Where a walking exoskeleton pushes on the front of the thigh, we need a soft layer between the skin and a thin metal carrier.

Follow the carrier's inner face from its outer end: 30 mm straight, a 45° bend, 25 mm straight, a 25° bend, then 10 mm straight. Both bends are hollow toward the leg, with a 37.8 mm radius. The carrier is 40 mm wide. Behind it stands a stiff metal hook, which narrows from 78 mm to 60 mm along the first straight. From the 45° bend on, its edges are 60 mm apart, and the wearer must not feel them there. A stud's head lies flush in the carrier.

At the drive's peak the hook presses with 741 N, square to the 25 mm straight. The wearer may have no feeling in the legs, so pressure points go unnoticed. The carrier comes off for washing, with this layer on it. Twenty a year.

Spreading the force matters most, since the wearer cannot report a sore spot. I use an 8 mm foam strip over the carrier's whole length, about 106 mm along its middle, and 80 mm wide. Across the push, its curved skin face measures only 89 mm, and from the 45° bend on the hook backs only 60 mm of its width, so at 741 N the mean pressure is 741/(60 × 89) = 0.14 MPa, and that only at peak torque. Held for long, even 0.004 MPa can starve skin of blood, so a helper must look the thigh over after every walk.

A soft foam would be crushed flat at 0.14 MPa. So the strip is a firm closed-cell EVA foam of about 100 kg/m³, ordered to take at least 0.14 MPa before it is squeezed to half its thickness. Such a foam also soaks up no water in the wash.

The 80 mm width covers the metal edges. The strip overhangs the 40 mm carrier by 20 mm on each side, so foam also lies over the carrier's edges and, from the 45° bend on, reaches 10 mm past the hook's edges behind. A 60 mm strip would end level with the hook's edges, and flesh that bulges round the pad could press on bare metal.

It is cut flat from sheet and takes its curve when glued to the carrier. The inside radius at the bends is then 29.8 mm, gentle enough for 8 mm foam to follow without a fold. There are no holes, because the stud's head is flush and the foam covers it. The four corners are rounded by 5 mm, so they do not lift when the pad is washed or rubbed by clothing.

The model, in OpenSCAD:

```openscad
/*
Thigh pad, drawn where it sits on the hook, which the code calls the cuff.

The outer end of the carrier's inner face is at X 56.3, Y 18.7; its first straight runs from there at 45° between +X and +Y.
Z runs across the width, from the middle.
*/

$fn = 96;

THIGH_CUFF_T = 6.35;
CUFF_R = 39;
THIGH_CUFF_W = 60;
THIGH_CUFF_PATH = [[-62, THIGH_CUFF_T / 2], [47, THIGH_CUFF_T / 2], [93, 46 + THIGH_CUFF_T / 2], [93, 101], [77, 135]];
FOAM_T = 8;  // firm closed-cell EVA
CARRIER_T = 1.21;

lead = 30;  // straight before the first bend
tail = 10;  // straight after the last bend
t = FOAM_T;
width = THIGH_CUFF_W + 20;  // 10 mm past the hook's edge on each side, since flesh bulges round the pad
corner = 5;
inner_r = CUFF_R - CARRIER_T - FOAM_T;
eps = 0.01;

function dir(a) = [cos(a), sin(a)];

// The direction of one straight stretch of the cuff.
function heading(leg) =
    let (d = THIGH_CUFF_PATH[leg + 1] - THIGH_CUFF_PATH[leg])
    atan2(d.y, d.x);

// The centre that all layers share in the bend at one point of the cuff's path.
function bend_centre(k) =
    let (u = heading(k - 1), v = heading(k))
    THIGH_CUFF_PATH[k] + (CUFF_R + THIGH_CUFF_T / 2) / cos((v - u) / 2) * dir((u + v) / 2 + 90);

function arc(centre, r, from, to, steps = 24) =
    [for (i = [0:steps]) centre + r * dir(from + (to - from) * i / steps)];

first = heading(1);
middle = heading(2);
last = heading(3);
lower_bend = bend_centre(2);
upper_bend = bend_centre(3);

// One face of the pad, seen edge-on, from its lower end to its upper end.
function side(r) = concat(
    [lower_bend + r * dir(first - 90) - lead * dir(first)],
    arc(lower_bend, r, first - 90, middle - 90),
    arc(upper_bend, r, middle - 90, last - 90),
    [upper_bend + r * dir(last - 90) + tail * dir(last)]
);

// The edge-on section of the bent strip.
module strip() {
    inner = side(inner_r);
    polygon(concat(side(inner_r + t), [for (i = [len(inner) - 1:-1:0]) inner[i]]));
}

// Rounds the two corners of an end at Y 0, with the strip towards +Y and its thickness along X.
module end_corners() {
    for (s = [0, 1])
        mirror([0, 0, s])
            translate([inner_r - eps, 0, -width / 2])
                rotate([90, 0, 90])
                    linear_extrude(t + 2 * eps)
                        difference() {
                            translate([-eps, -eps]) square(corner + eps);
                            translate([corner, corner]) circle(corner);
                        }
}

difference() {
    linear_extrude(width, center = true) strip();

    translate(lower_bend)
        rotate(first - 90)
            translate([0, -lead, 0])
                end_corners();

    translate(upper_bend)
        rotate(last - 90)
            translate([0, tail, 0])
                mirror([0, 1, 0])
                    end_corners();
}
```
